Under the left wing of a foam aircraft, a removable piece must hold a rotor arm in its notch. Positions are from the arm's axis at its rear end.

- The arm is a 26 x 24 mm tube. The wing's underside is flat from 40 mm aft, 11 mm below the axis. Ahead of that it curves up to the leading edge, which is 29 mm ahead and level with the axis. So the tube stands 2 mm proud at its rear end and 12 mm at the leading edge.
- In cruise the rotor pulls the arm forward with 20 N.
- A plywood rib in the wing has a tongue that reaches 34 mm into the arm's rear end. It takes the rotor's lift in hover to the spars, but doesn't hold the arm against the forward pull. The arm's leads are plugged in on it.
- The arm's floor has pilot holes for two 2.2 mm tapping screws, 6 mm to each side and 29 mm ahead. It also has two cooling slots, 3.6 x 9 mm, on the centreline 18 and 7 mm ahead, which must stay open.
- A piece above the wing has two feet, 16 mm to each side and 22 mm aft. They end 3 mm above the axis, with pilot holes for 2.2 x 9.5 mm tapping screws. The foam there has 8.2 mm holes.
- The arm must come off for repair.
- 3,000 a year.

The 20 N pull has to reach the wing without loading the foam at a point. Two screws go straight through the saddle into the arm's floor, 10 N in shear each, and two posts carry the load on to the piece above, which spreads it over the foam it is glued to.

The posts are 8 mm across and rise through the wing to meet the feet, so tightening doesn't squash the foam. They are bored 5.2 mm from below, which sinks the screw heads and leaves 2 mm of plastic under each.

The shell is 1.8 mm glass-filled nylon, injection moulded to follow the underside and wrap the proud part of the tube. Behind the arm's end a sloping keel, 22 mm wide, fairs the step back towards the wing. Two slots match the arm's cooling slots. Nothing here is glued: with four screws out, the saddle drops off, and the arm slides forward off the rib's tongue and is unplugged.

CAD program (CadQuery, mm):

```python
"""Left lower saddle, in the aircraft's coordinates: x to the left tip, y aft from the nose, z up.
The arm's axis at its rear end, from which the brief measures, is at (217, 262, 81)."""

import math
import cadquery as cq


def slope(degrees):
    return math.tan(math.radians(degrees))


SIDES = (1, -1)  # left, right
DRAFT = 1
PASS = 2.4
WING_Z, WING_THICK, EDGE = 70, 0.117, 3.2
WING_LE, LE_SWEEP, WING_TE, TE_SWEEP = 216.5, slope(4.3), 510, slope(-7.6)
WING_PANEL_END = 560
UPPER = [(100, 0), (85, 0.34), (70, 0.63), (50, 0.9), (30, 1), (18, 0.955), (10, 0.835), (5, 0.7), (1.25, 0.53), (0, 0.376)]
LOWER = [(1.25, 0.225), (5, 0.105), (10, 0.046), (18, 0.009), (28, 0)]
ARM_X, TILT_Y, TILT_Z = 217, 123, 81
ARM = (26, 24)
ARM_TO = 139
ARM_SLOTS = [(0, 121), (0, 132)]
ARM_SLOT = (3.6, 9)
KEEL_SCREWS = [(-6, 110), (6, 110)]
SADDLE_T, SADDLE_FRONT, SADDLE_SCREW, SADDLE_JOINT = 1.8, 226, (16, 284), 84
LOWER_SADDLE_PLAN = [(26, SADDLE_FRONT), (26, 240), (22, 286), (17, 293)]


def peg(at, d, length):
    """A round pin or hole, upward from at; it narrows as it goes."""
    return cq.Workplane(obj=cq.Solid.makeCone(d / 2, d / 2 - length * slope(DRAFT), length, cq.Vector(*at)))


def both_sides(half):
    """A plan that is given by its left half."""
    return [*half, *[(-x, y) for x, y in reversed(half)]]


def grown(points, by):
    """Points of a section, moved outward."""
    near = [(points[max(k - 1, 0)], points[min(k + 1, len(points) - 1)]) for k in range(len(points))]
    return [(u + by * (b[1] - a[1]) / math.dist(a, b), v - by * (b[0] - a[0]) / math.dist(a, b)) for (u, v), (a, b) in zip(points, near)]


def aerofoil(x, grow=0):
    front, back = WING_LE + LE_SWEEP * x, WING_TE + TE_SWEEP * x
    chord = back - front
    thick = WING_THICK * chord
    shape = [(front + chord * c / 100, WING_Z + thick * h + EDGE * c / 100) for c, h in UPPER]
    shape += [(front + chord * c / 100, WING_Z + thick * h) for c, h in LOWER]
    points = grown(shape, grow)
    points[-1] = (points[-1][0], WING_Z - grow)
    steps = [-math.sqrt(c) for c, _ in UPPER] + [math.sqrt(c) for c, _ in LOWER]
    return (
        cq.Workplane("YZ", origin=(x, 0, 0))
        .spline(points, parameters=steps)
        .lineTo(points[0][0], WING_Z - grow)
        .close()
        .val()
    )


def wing_taper(grow=0):
    return cq.Workplane(obj=cq.Solid.makeLoft([aerofoil(x, grow) for x in (30, WING_PANEL_END)], True))


def saddle_hump(grow=0):
    """Round the lower half of the arm where it enters the wing."""
    return (
        cq.Workplane("XY", origin=(ARM_X, TILT_Y + ARM_TO + 0.3 + grow - 50, TILT_Z))
        .rect(ARM[0] + 0.5 + 2 * grow, 100)
        .extrude(-(ARM[1] / 2 + grow), taper=DRAFT)
    )


def saddle_shell(plan, thick, z0, z1):
    outline = cq.Workplane("XY", origin=(ARM_X, 0, z0)).polyline(both_sides(plan)).close().extrude(z1 - z0)
    return (
        outline.intersect(wing_taper(thick))
        .union(outline.intersect(saddle_hump(thick)))
        .cut(wing_taper())
        .cut(saddle_hump())
    )


keel = TILT_Z - ARM[1] / 2
saddle = saddle_shell(LOWER_SADDLE_PLAN, SADDLE_T, 50, TILT_Z)

saddle = saddle.union(
    cq.Workplane("YZ", origin=(ARM_X - 11, 0, 0))
    .polyline([(TILT_Y + ARM_TO + 0.8, keel - SADDLE_T), (TILT_Y + ARM_TO + 0.8, keel + 0.8), (286, keel + 0.8), (286, keel - 0.5)])
    .close()
    .extrude(22)
)

for way in SIDES:
    x, y = ARM_X + way * SADDLE_SCREW[0], SADDLE_SCREW[1]
    saddle = (
        saddle.union(peg((x, y, keel), 8, SADDLE_JOINT - keel))
        .cut(peg((x, y, keel - 3), 5.2, SADDLE_JOINT - 2 - keel + 3))
        .cut(cq.Workplane("XY", origin=(x, y, SADDLE_JOINT)).circle(PASS / 2).extrude(-3))
    )

saddle = saddle.cut(
    cq.Workplane("XY", origin=(ARM_X, TILT_Y, keel + 0.5))
    .pushPoints(ARM_SLOTS)
    .slot2D(ARM_SLOT[1], ARM_SLOT[0], 90)
    .pushPoints(KEEL_SCREWS)
    .circle(PASS / 2)
    .extrude(-4)
)

result = saddle
```
